- Keeps the coils of a 200 V class motor off the end of the steel core, and guides the wire. One at each end: 200,000 a year.
- Datum: core end face, z outwards, a tooth on +x. Core: bore 35.5, outside 56.5, twelve teeth 4.4 wide; slots run from 18.4 to 25.2 from the axis at their sides, with 2 mm mouths.
- In the core's last 2.1 mm they are 0.85 wider on every face, and the teeth have no tips.
- Film liners, 0.25 thick, line the slots and stand 0.4 above the core.
- Each tooth takes 50 turns of 0.5 mm wire, laid by a needle from the bore.
- At the rear end, twelve 0.7 mm terminal pins stand at radius 26.35, 5.5° either side of every second slot, the first at −15°. Their feet go 2.4 deep from z = 3.8.
- A 2 mm housing pin passes the rim at 0° in assembly.
- The core's rear end stops on a shoulder in the housing, 55.5 mm in bore; the rear ring lies inside it.
- Winding temperature up to 121 °C.

Twelve loose caps would need placing one by one, so a single ring covers all the teeth. It is moulded in glass-filled, flame-retardant PBT.

Skirts 0.8 mm thick reach 2 mm into the widened slots. They locate the ring and lie behind the liners, so a spark must cross the liner's 0.25 mm edge and go 2.4 mm down the joint before it meets steel. The 0.4 mm plate ends level with the liners.

Each tooth has a saddle with 0.6 mm rounded edges, which spares the enamel. The coil lies between a thin inner cheek and an outer wall up to 2.2 mm thick, both ending at z = 3.8. That wall has room for the terminal holes, which are 0.74 mm across to leave a film of epoxy round each pin.

A 1.9 mm radius notch in the rim passes the housing pin. The same moulding serves both ends; at the front the terminal holes stay empty.

The model, in CadQuery:

```python
"""Tooth insulator. One ring caps all the teeth. Its skirts locate it, and lap behind the liners: 2.7 mm from wire to steel along that joint."""

import math
import cadquery as cq

SHELL_BORE = 56.5
FRONT_BEARING = (17, 35, 10, 22.8)
TEETH = 12
CORE_D = SHELL_BORE + 0.03  # outside of the steel core, a light shrink fit in the housing's bore
STATOR_BORE = FRONT_BEARING[1] + 0.5  # the rotor goes in and out with both its bearings
KEY_ROOM = 1.9
TOOTH_W = 4.4
TIP_BACK = 18.4
YOKE_FACE = 25.2
SLOT_BACK = 25.8
SLOT_MOUTH = 2
LINER = 0.25
SKIRT_T = 0.8
SKIRT_L = 2
CUFF = 0.4
SADDLE_R = 0.6
CAP_D, CAP_H = 54.8, 3.8
TERMINAL_D, TERMINAL_R, TERMINAL_ANGLE = 0.7, 26.35, 5.5
TERMINAL_FOOT = 2.4
FINE_DRAFT = 0.6
SEALANT = 0.02  # epoxy round each pin
CHEEKS = (0, 2, 3, 4, 6, 7, 8, 9)  # teeth with an inner cheek, counted from +x


def polar(radius, degrees):
    return radius * math.cos(math.radians(degrees)), radius * math.sin(math.radians(degrees))


TERMINALS = [
    polar(TERMINAL_R, (2 * k - 0.5) * 360 / TEETH + side * TERMINAL_ANGLE)
    for k in range(TEETH // 2)
    for side in (-1, 1)
]
SLOTS = [cq.Location(cq.Vector(0, 0, 0), cq.Vector(0, 0, 1), (k + 0.5) * 360 / TEETH) for k in range(TEETH)]


def slot_corners(inset=0, start=STATOR_BORE / 2 - 1, tips=True):
    """The corners of a slot that lies on +x, from one side of its mouth round to the other."""
    cos, sin = polar(1, 180 / TEETH)
    mouth, tip, side, yoke, back = SLOT_MOUTH / 2 - inset, TIP_BACK + inset, TOOTH_W / 2 + inset, YOKE_FACE - inset, SLOT_BACK - inset
    half = [(start, -mouth), ((tip - mouth * sin) / cos, -mouth)] if tips else []
    half += [(x * cos + side * sin, side * cos - x * sin) for x in (tip if tips else start, yoke)]
    half += [(back, (back * cos - yoke) / sin)]
    return half + [(x, -y) for x, y in reversed(half)] + half[:1]


def yoke_corners(flat):
    """The corners of a polygon with a flat square to each tooth, at this distance from the axis."""
    return [polar(flat / math.cos(math.pi / TEETH), (k + 0.5) * 360 / TEETH) for k in range(TEETH)]


def slotted_ring(outside, slot):
    return (
        cq.Sketch()
        .circle(outside / 2)
        .circle(STATOR_BORE / 2, mode="s")
        .push(SLOTS)
        .polygon(slot, mode="s")
        .reset()
        .clean()
    )


def coil_formers():
    """A saddle on each tooth, between its inner cheek and the outer wall."""
    base = cq.Plane(origin=(0, 0, CUFF))
    height = CAP_H - CUFF
    draft = height * math.tan(math.radians(FINE_DRAFT))
    wall = cq.Sketch().circle(CAP_D / 2).push([(CORE_D / 2, 0)]).circle(KEY_ROOM, mode="s").reset()
    inside = (
        cq.Workplane(base)
        .polyline(yoke_corners(YOKE_FACE))
        .close()
        .workplane(offset=height)
        .polyline(yoke_corners(YOKE_FACE + draft))
        .close()
        .loft(ruled=True)
    )
    formers = cq.Workplane(base).placeSketch(wall).extrude(height, taper=FINE_DRAFT).cut(inside)

    cheeks = (
        slotted_ring(CAP_D, slot_corners())
        .regularPolygon((TIP_BACK + LINER) / math.cos(math.pi / TEETH), TEETH, 180 / TEETH, mode="i")
        .clean()
    )
    cheek = cq.Workplane(base).placeSketch(cheeks).extrude(height, taper=FINE_DRAFT).solids(">X")

    flat = TOOTH_W / 2 - SADDLE_R
    mid = SADDLE_R * math.sqrt(0.5)
    saddle = (
        cq.Workplane("YZ", origin=(TIP_BACK - 0.2, 0, CUFF))
        .moveTo(-TOOTH_W / 2, 0)
        .lineTo(TOOTH_W / 2, 0)
        .threePointArc((flat + mid, mid), (flat, SADDLE_R))
        .lineTo(-flat, SADDLE_R)
        .threePointArc((-flat - mid, mid), (-TOOTH_W / 2, 0))
        .close()
        .extrude(YOKE_FACE - TIP_BACK + 0.4)
    )
    cheeked_saddle = cheek.union(saddle)
    for k in range(TEETH):
        former = cheeked_saddle if k in CHEEKS else saddle
        formers = formers.union(former.rotate((0, 0, 0), (0, 0, 1), k * 360 / TEETH))
    return formers


skirts = (
    cq.Sketch()
    .push(SLOTS)
    .polygon(slot_corners(-SKIRT_T, tips=False))
    .polygon(slot_corners(), mode="s")
    .reset()
    .circle(STATOR_BORE / 2, mode="s")
)
cuff = slotted_ring(CAP_D, slot_corners()).push([(CORE_D / 2, 0)]).circle(KEY_ROOM, mode="s").reset()
pins = (
    cq.Workplane("XY", origin=(0, 0, CAP_H))
    .pushPoints(TERMINALS)
    .circle(TERMINAL_D / 2 + SEALANT)
    .extrude(-TERMINAL_FOOT)
)

insulator = (
    cq.Workplane("XY")
    .placeSketch(cuff)
    .extrude(CUFF)
    .union(cq.Workplane("XY").placeSketch(skirts).extrude(-SKIRT_L))
    .union(coil_formers())
    .cut(pins)
)

result = insulator
```
